- Job: carry the tyre of a small laboratory robot on its wheel hub. Four a year.
- Datum: the tyre's middle plane on the axle's axis; plus is outboard.
- Tyre: hollow rubber, 56 mm outside, 25 mm wide. Its foot is 22.6 mm wide with a 39 mm bore, unstretched. Beside the foot the tyre's edges have a 42.8 mm bore.
- Hub: a flat 25 mm flange with its face at +1.5 mm, and a 6 mm pilot standing 1.3 mm proud of it.
- Three M3 × 12 bolts come from behind the flange on a 19 mm circle. Their heads seat at −1 mm; 7 mm washers and nuts go on outboard.
- An M3 pan-head screw, head 5.6 mm, enters the pilot's centre from outboard.
- A fixed 14 mm tube reaches in from inboard to −4 mm and must turn free.
- Load: 3 N of weight, 0.045 N m of torque. Dry, indoors.

Four rims a year don't pay for a mould, and this dished shape would waste a lot of bar. I print it in PA12 powder with the axis upright, which favours roundness.

The tyre seat is 40 mm, so the 39 mm foot is stretched on and grips. Lips 1.2 mm wide and 1.3 mm high keep it from walking sideways.

A 3 mm web runs from +1.5 to +4.5 mm. Its 6.3 mm recess drops over the pilot, and the bolt holes are 3.4 mm. Peak torque puts only 45 / (3 × 9.5) = 1.6 N on each bolt, so the web needs no ribs. A 2 mm high ring surrounds the centre screw's head.

Inboard the rim is open, which leaves the fixed tube free. Outboard it is dished, so nuts and washers can be reached. The wall under the seat is 1.3 to 1.6 mm inboard and thins to about 0.8 mm beside the outer lip, which stiffens it there.

The model, in FreeCAD:

```python
"""Rim."""

import FreeCAD as App
import Part
from FreeCAD import Vector

TYRE_W = 25
RIM_D = 42.6
RIM_SEAT_D = 40
RIM_LIP = 1.2
WEB_IN, WEB_OUT = 1.5, 4.5  # faces of the web, from the wheel's middle plane
BOLT_CIRCLE_R, BOLT_ANGLES = 9.5, (15, 135, 255)
PILOT_D = 6
Z = Vector(0, 0, 1)


def half_section(*points):
    """The outline (radius, z) of a round piece."""
    corners = [Vector(r, 0, z) for r, z in points]
    return Part.Face(Part.makePolygon(corners + corners[:1]))


BOLTS = [App.Rotation(Z, angle).multVec(Vector(BOLT_CIRCLE_R, 0, 0)) for angle in BOLT_ANGLES]

lip, seat, half = RIM_D / 2, RIM_SEAT_D / 2, TYRE_W / 2
tyre_side = [(lip, -half), (lip, RIM_LIP - half), (seat, RIM_LIP - half), (seat, half - RIM_LIP), (lip, half - RIM_LIP), (lip, half)]
dish = [(seat - 0.2, half), (seat - 1, half - 1.5), (seat - 1.6, half - 3), (seat - 4.5, WEB_OUT), (4.8, WEB_OUT), (4.5, WEB_OUT + 2), (3.5, WEB_OUT + 2), (3.2, WEB_OUT), (1.7, WEB_OUT)]
back = [(1.7, WEB_IN + 1.5), (PILOT_D / 2 + 0.15, WEB_IN + 1.5), (PILOT_D / 2 + 0.15, WEB_IN + 0.4), (PILOT_D / 2 + 0.55, WEB_IN), (seat - 1.6, WEB_IN), (seat - 1.3, -half)]
part = half_section(*tyre_side, *dish, *back).revolve(Vector(0, 0, 0), Z, 360)
part = part.cut([Part.makeCylinder(3.4 / 2, WEB_OUT - WEB_IN + 2, at + Z * (WEB_IN - 1)) for at in BOLTS])

result = part
Part.show(result)
```
